- Passes the gland's squeeze to the packing round a valve stem.
- Heights in mm from the mouth of the stuffing box.
- Box: bore 25. The packing's top is 5 below the mouth when new.
- Stem: 15.95, turning a quarter turn.
- Gland flange: flat underside at 13.5, with an 18 hole; it presses down with about 3 kN.
- A retaining ring on the stem, up to 22.6 across its lugs, lies from 8.5 to 9.5. It turns with the stem and must stay free, also after the gland has been drawn down by 3.5.
- Leaks of water, glycol and steam reach it.
- 3,000 a year.

The retaining ring sets the shape. It needs a pocket 24.5 mm wide, and the part that enters the box is only 24.8 mm, so a straight sleeve would keep a wall of 0.15 mm. I widen the top to a 31 mm collar, which leaves 3.25 mm. The lower end face of 277 mm² carries 3 kN at 11 MPa.

The pocket is 5.5 mm deep, so its floor starts 0.5 mm below the ring and moves away as the gland is tightened. The collar starts 4.5 mm above the box, enough for the 3.5 mm of take-up.

The bore is 16.2 mm and the outside 24.8 mm: it slides past stem and box, yet leaves the packing little gap to creep into. It is turned from 32 mm bar in 316, which stands the leaks, and tumbled to break its edges.

The model, in FreeCAD:

```python
"""Gland bushing, upright: z = 0 is its lower end, 5 below the mouth of the stuffing box.

BOX_Z (the box's floor) and GLAND_Z (the gland flange's underside) count from the axis of the valve's pipe; the mouth is at 148 there.
"""

import FreeCAD as App
import Part
from FreeCAD import Vector

BOX_D, BOX_Z = 25, 126  # stuffing box
SLIP_D = 16.2
WASHER_T, PACKING_T, PACKING_RINGS, BOX_PLAY = 2, 5, 3, 0.2
COLLAR_D, COLLAR_T, CLIP_ROOM_D, CLIP_ROOM_L = 31, 9, 24.5, 5.5  # gland bushing
GLAND_Z = 161.5
PACKING_ZS = [BOX_Z + WASHER_T + k * PACKING_T for k in range(PACKING_RINGS)]
BUSHING_Z = PACKING_ZS[-1] + PACKING_T

length = GLAND_Z - BUSHING_Z
sleeve = Part.makeCylinder((BOX_D - BOX_PLAY) / 2, length - COLLAR_T)
collar = Part.makeCylinder(COLLAR_D / 2, COLLAR_T, Vector(0, 0, length - COLLAR_T))
bore = Part.makeCylinder(SLIP_D / 2, length)
clip_room = Part.makeCylinder(CLIP_ROOM_D / 2, CLIP_ROOM_L, Vector(0, 0, length - CLIP_ROOM_L))
bushing = sleeve.fuse(collar).cut(bore).cut(clip_room).removeSplitter()

result = bushing
Part.show(result)
```
